- Joins a Ø48 skid tube to the Ø105 hull of an underwater vehicle, both of aluminium 6061. Their axes are parallel and 105 mm apart; the line between them slopes 36.9° below level.
- Datum: a point D on the hull's axis. Along the hull, 50 mm is free ahead of D and 50 mm aft.
- Four battery leads in a Ø6 sleeve pass from skid to hull, 10.5 mm aft of D, and must stay dry.
- A propeller duct is held on one broad face by two M4 screws, 10.5 and 34 mm ahead of D and 66.75 mm from the hull's axis. Each needs 1.3 mm of adjustment every way, and has a washer of Ø12 x 1.6 mm under its head.
- Worst load: the 6.4 kg vehicle dropped on one skid at three times its weight, shared by two struts: 94 N upward at the skid.
- Sea water, 15 bar. 100 a year.

What sets the thickness is the lead way, not the load. A Ø6 way in a 10 mm plate leaves 2 mm of metal on either side, and the way is closed once both ends are welded to the tubes. 6061 matches them.

The strut is milled 86 mm long, with ends hollowed to R52.5 and R24 so that it fits both tubes. Three Ø11 holes at 21 mm pitch lighten it. The lead way runs through the 10 mm web between two of them, with 2 mm left each side.

The duct's holes are Ø6.6, which gives an M4 screw its 1.3 mm of play. One lies in the other web, with 1.7 mm left each side.

Across the line of holes about 40 mm of width remains. The drop bends it with 94 × cos 36.9° × 38 mm = 2.9 N m, or about 4.5 N/mm².

The model, in build123d:

```python
"""Aft strut. The origin is D, and z points ahead; the sizes ending in _X count from a point on the hull's axis 110 mm ahead of D."""

import math
from build123d import *

HULL_D = 105
SKID_D = 48
SKID_Y, SKID_DROP = 84, 63
HULL_R = HULL_D / 2
DUCT_SCREW_X = (-76, -99.5)
DUCT_SCREW_HOLE = 6.6
STRUT_LENGTH = 86
STRUT_T = 10
STRUT_AFT_X = -110
STRUT_HOLE_D, STRUT_HOLE_PITCH = 11, 21
STRUT_WAY_D, STRUT_WAY_X = 6, STRUT_AFT_X - STRUT_HOLE_PITCH / 2
STRUT_SPAN = math.hypot(SKID_Y, SKID_DROP)
STRUT_MID = (HULL_R + STRUT_SPAN - SKID_D / 2) / 2


def polar(r, angle):
    return r * math.cos(math.radians(angle)), r * math.sin(math.radians(angle))


def radial(angle, r, z):
    """A place at that angle and distance from the z axis, looking outward."""
    return Plane((*polar(r, angle), z), x_dir=(0, 0, 1), z_dir=(*polar(1, angle), 0))


def make_fore_strut():
    """x runs from the hull's axis to the skid's."""
    with BuildPart() as part:
        with BuildSketch():
            with Locations((STRUT_SPAN / 2, 0)):
                Rectangle(STRUT_SPAN, STRUT_T)
            Circle(HULL_R, mode=Mode.SUBTRACT)
            with Locations((STRUT_SPAN, 0)):
                Circle(SKID_D / 2, mode=Mode.SUBTRACT)
        extrude(amount=STRUT_LENGTH / 2, both=True)
        with Locations(Plane.XZ * Pos(STRUT_MID, 0)), GridLocations(0, STRUT_HOLE_PITCH, 1, 3):
            Hole(STRUT_HOLE_D / 2)
    return part.part


with BuildPart() as part:
    add(make_fore_strut())
    with Locations(radial(0, STRUT_SPAN, STRUT_WAY_X - STRUT_AFT_X)):
        Hole(STRUT_WAY_D / 2, STRUT_SPAN)
    with Locations(Plane.XZ), Locations([(STRUT_MID, x - STRUT_AFT_X) for x in DUCT_SCREW_X]):
        Hole(DUCT_SCREW_HOLE / 2)

result = part.part
```
